We need the piece that ties the two hip arms of a powered walking aid together behind the waist. Each arm slides sideways on it.

Take the middle of its back face, at the height of the slides' centreline, as datum. The slide planes lean 15° forward and meet the middle's back plane 44.5 mm either side. Measured outward along each slide plane from there: a guide is centred at 22.9 mm, a collar at 59.6 and a catch block at 66.4. Guide and collar have M3 threads 13.5 mm above and below the centreline. The block's two M3 threads lie 20.6 mm below it, 14 mm apart. A 3 mm stop pin stands on the centreline at 21.9. The arm's casing, 26 mm high, fills the space beyond 65.4.

The rear cover's M3 screws come from the front, 20 mm either side, 5.5 above and 14 below.

Worst load: 42 Nm of twist from one slide to the other. Both slides must lie true. It is worn, so keep it light. 2,000 a year.

Twist governs, and the piece is a flat strip with two angles, so I cut it from 6 mm 7075-T6 plate and bend it. The waist is 31 mm high, of which the cover's threads leave 25: 42,000 / (0.28 x 25 x 6²) = 167 MPa of shear. The row of holes at the guide is the weakest place. Two countersinks and the stop pin's hole leave 21 mm there at the front face, and the milled seat leaves 5.7 mm of thickness: at most 42,000 / (0.28 x 21 x 5.7²) = 220 MPa, three quarters of the 290 at which the alloy yields in shear.

This alloy cracks in tight bends, so the inside radius is 36 mm, six thicknesses. A brake can't hold the slides' accuracy. Each wing therefore gets a seat milled 0.3 mm deep after bending, which ends before the bend begins. The wing's tip lies 77 mm from the bend, so that depth makes good an error of only 0.2°; a brake's usual half degree would put the tip 0.7 mm out. Each bend must be checked on a gauge and corrected to within 0.2° before the seat is milled.

The wings widen to 37.5 mm to take the screws of guide and collar. Beyond the collar the arm's casing needs the room, so only a finger 8 mm high runs on below it, to carry the catch block. Screws for guide, collar and block enter from the front through countersunk holes, drilled in a jig. The cover's four holes are threaded, and the stop pins are pressed in.

CAD program (CadQuery, mm):

```python
"""Spine. Each wing has a milled seat for liners, collar, guide and catch block.

The origin lies on the back face, 73 mm below the brief's datum; x runs to the wearer's right, y down, z to the front.
"""

import math
import cadquery as cq

TIGHT = 0.02
ARM_Y, ARM_STRAIGHT, ARM_BETWEEN = 204, 47, 8
FLARE_R, FLARE, CORNER_R, CORNER = 234, 14, 94, 61
SLIDE_ANGLE = 90 - FLARE - CORNER
ARM_TOP = -86
ARM_BOTTOM = -60
ARM_MID = (ARM_TOP + ARM_BOTTOM) / 2
CORE_T = 8
CORE_OUT = 1.5
SKIM = 0.2
CORE_IN = CORE_OUT - CORE_T
SPINE_SCREW_X = (-78.5, -59)
SPINE_SCREW_Y = 20
PLAY = 0.03
LINER_T = 0.5
SPINE_T, SPINE_Z, SPINE_TOP, SPINE_WAIST, SPINE_BOTTOM, SPINE_R, SPINE_SKIM, SEAT_TO = 6, 194.8, -90.5, -84, -53, 36, 0.3, 72
SLIDE_SEAT = CORE_IN + SKIM - PLAY - LINER_T
SPINE_FACE = SLIDE_SEAT + SPINE_SKIM
COLLAR_FROM = 20.5
COLLAR_L = 9.5
GUIDE_AT = 62
GUIDE_L = 14
GUIDE_SCREW = 13.5
COLLAR_AT = COLLAR_FROM + COLLAR_L / 2
STOP_D = 3
STOP_AT = 63
CATCH_AT = 18.5
BLOCK_L = 23
FOOT_X = -52.4
FOOT_W = 7.2
FOOT_PITCH = 14
sin, cos, tan = (lambda a, f=f: f(math.radians(a)) for f in (math.sin, math.cos, math.tan))

# Where the arm's centre line ends and the width slide begins
TAIL_Y = ARM_Y - FLARE_R * (1 - cos(FLARE)) - ARM_BETWEEN * sin(FLARE) - CORNER_R * (cos(FLARE) - cos(FLARE + CORNER))
TAIL_Z = ARM_STRAIGHT + FLARE_R * sin(FLARE) + ARM_BETWEEN * cos(FLARE) + CORNER_R * (sin(FLARE + CORNER) - sin(FLARE))

# The right width slide: x runs outward along it, z to the front
slide = cq.Plane(
    origin=(TAIL_Y, 0, SPINE_Z - TAIL_Z),
    xDir=(cos(SLIDE_ANGLE), 0, sin(SLIDE_ANGLE)),
    normal=(-sin(SLIDE_ANGLE), 0, cos(SLIDE_ANGLE)),
)


def spine_strip():
    """The right half's bent section, wider than the spine."""
    width = 100
    back = slide.toWorldCoords((0, 0, -SPINE_FACE))
    front = slide.toWorldCoords((0, 0, SPINE_T - SPINE_FACE))
    fold = back.x - back.z / tan(SLIDE_ANGLE)
    fold_front = fold - SPINE_T * tan(SLIDE_ANGLE / 2)
    return (
        cq.Workplane("XZ")
        .polyline([(0, 0), (fold, 0), (back.x, back.z), (front.x, front.z), (fold_front, SPINE_T), (0, SPINE_T)])
        .close()
        .extrude(width)
        .edges("|Y").edges(cq.selectors.NearestToPointSelector((fold, -width / 2, 0)))
        .fillet(SPINE_R + SPINE_T)
        .edges("|Y").edges(cq.selectors.NearestToPointSelector((fold_front, -width / 2, SPINE_T)))
        .fillet(SPINE_R)
    )


def spine_blank():
    """The right half's outline, square to the slide, as a block that reaches past the middle."""
    height = 30
    start = -TAIL_Y - 10
    shoulder, step, end = -GUIDE_AT - GUIDE_L / 2, -COLLAR_FROM, -CATCH_AT + BLOCK_L / 2
    foot = (FOOT_X - FOOT_W / 2 - 0.4, FOOT_X + FOOT_W / 2 + 0.4)
    # x, y, radius
    corners = [
        (shoulder - 8, SPINE_WAIST, 8),
        (shoulder + 1, SPINE_TOP, 4),
        (step, SPINE_TOP, 2),
        (step, foot[0], 2),
        (end, foot[0], 2),
        (end, foot[1], 2),
        (end - BLOCK_L + 0.5, foot[1], 2),
        (end - BLOCK_L - 3.5, SPINE_BOTTOM, 4),
    ]
    points = [(start, SPINE_WAIST), *[(x, y) for x, y, _ in corners], (start, SPINE_BOTTOM)]
    blank = cq.Workplane("XY").polyline(points).close().extrude(height)
    for x, y, radius in corners:
        corner = cq.selectors.NearestToPointSelector((x, y, height / 2))
        blank = blank.edges("|Z").edges(corner).fillet(radius)
    return cq.Workplane(obj=blank.val().moved(slide.location))


# Two for the collar, two for the guide
guide_screws = [(-s, ARM_MID + i * GUIDE_SCREW) for s in (COLLAR_AT, GUIDE_AT) for i in (-1, 1)]
foot_screws = [(-CATCH_AT - j * FOOT_PITCH / 2, FOOT_X) for j in (-1, 1)]

seat = cq.Workplane(slide).center(-SEAT_TO / 2, ARM_MID).rect(SEAT_TO, 60).extrude(-SLIDE_SEAT)
wing_front = cq.Workplane(slide).workplane(offset=SPINE_T - SPINE_FACE)

half = (
    spine_strip()
    .intersect(spine_blank())
    .cut(seat)
    .copyWorkplane(wing_front)
    .pushPoints(guide_screws + foot_screws)
    .cskHole(3.4, 6.8, 90)
    .copyWorkplane(wing_front)
    .pushPoints([(-STOP_AT, ARM_MID)])
    .hole(STOP_D - TIGHT)
    .copyWorkplane(cq.Workplane("XY", origin=(0, 0, SPINE_T)))
    .pushPoints([(SPINE_SCREW_Y, x) for x in SPINE_SCREW_X])
    .hole(3)
)

result = half.union(half.mirror("YZ"))
```
